The deck of our water-jumping robot needs a support on each side at the front, down to its foam float. Ten pieces a year.

In side view, heights are from the underside of the feet and distances forward of the datum. The deck is ABS, 1 mm thick. Its top face passes through 1 mm behind the datum at 17.5 mm up and rises forward at 20 degrees; its nose is 15.8 mm along the slope from that point. A gearbox wall stands on it, its outer face 4.5 mm from the robot's centre plane, ending 17.4 mm along the slope. The wall is fitted first, so the support must go on from the front.

The foam lies from 1 to 2.6 mm up, with an opening 3.1 mm wide from 9.95 to 16.05 mm forward, centred 6.05 mm from the centre plane. Under it is a 1 mm ABS sole with a hole 3.05 mm wide and 2.45 mm long, centred 14.8 mm forward. Landings put 1 N on the foot, up to 15 mm outward of it.

Since it can only arrive from the front, the strut gets a jaw that slides over the deck's nose. The jaw is 1.1 mm high for the 1 mm deck and slopes at the same 20 degrees. Above it a rib, 11 mm long, lies against the gearbox wall and gives the cement a long joint.

It is a flat profile milled from 3 mm ABS sheet, so one shape serves both sides. The foot fills the foam's opening. At its toe a peg 2.4 mm long drops through the sole, while the foot's underside just behind it bears on the sole's top, so the cement doesn't carry the landing alone. The corner behind the peg is relieved to let it seat.

The load is small: 1 N at 15 mm bends two bars of 1.1 × 3 mm with 15 / 3.3 = 4.5 MPa. I therefore cut a window in the leg and leave 1.1 mm bars round it, with rounded corners, to save mass.

CAD program (build123d, mm):

```python
"""Front strut. Drawn in side view. Its jaw slides over the deck's nose, along the gearbox wall, and shows on top as a rib; its foot stands on a sole."""

from build123d import *

PITCH = 20  # the deck's slope, nose up
DECK_HEIGHT = 17.5  # of the deck's top face, 1 mm behind the datum
DECK_ON_SOLES = Pos(0, -1, DECK_HEIGHT) * Rot(PITCH, 0, 0)


def in_side_view(y, z):
    return tuple((DECK_ON_SOLES * Pos(0, y, z)).position)[1:]


GLUE_GAP = 0.05
RELIEF_D = 1.05  # drilled into the inside corners that take a square mate
FOAM = 1.6
SOLE_T = 1
PEG_L = 2.4
FOAM_TOP = SOLE_T + FOAM
DECK_T = 1
DECK_NOSE = 15.8
WALL_FRONT = 17.4
STRUT_T, RIB_T, RIB_BACK = 3, 1.2, 6.4
STRUT_FOOT, STRUT_BAR = (10, 16), 1.1


def reliefs(points):
    with BuildSketch() as holes:
        with Locations(*points):
            Circle(RELIEF_D / 2)
    return holes.sketch


jaw, (heel, toe) = DECK_T + 2 * GLUE_GAP, STRUT_FOOT
leg = [(heel, FOAM_TOP), (toe, FOAM_TOP), in_side_view(WALL_FRONT, GLUE_GAP - jaw), in_side_view(RIB_BACK, GLUE_GAP - jaw)]
foot = [(heel, SOLE_T), (toe - PEG_L, SOLE_T), (toe - PEG_L, 0), (toe, 0)]
with BuildSketch() as window:
    Polygon(*leg, align=None)
    offset(amount=-STRUT_BAR, kind=Kind.INTERSECTION)
    fillet(window.vertices(), STRUT_BAR)
with BuildPart() as strut:
    with BuildSketch():
        Polygon(leg[0], *foot, *leg[1:3], in_side_view(WALL_FRONT, RIB_T), in_side_view(RIB_BACK, RIB_T), leg[3], align=None)
        with Locations(in_side_view(0, GLUE_GAP - jaw / 2)):
            SlotCenterToCenter(2 * DECK_NOSE, jaw, rotation=PITCH, mode=Mode.SUBTRACT)
        add(reliefs([foot[1]]), mode=Mode.SUBTRACT)
        add(window.sketch, mode=Mode.SUBTRACT)
    extrude(amount=STRUT_T)

result = strut.part
```
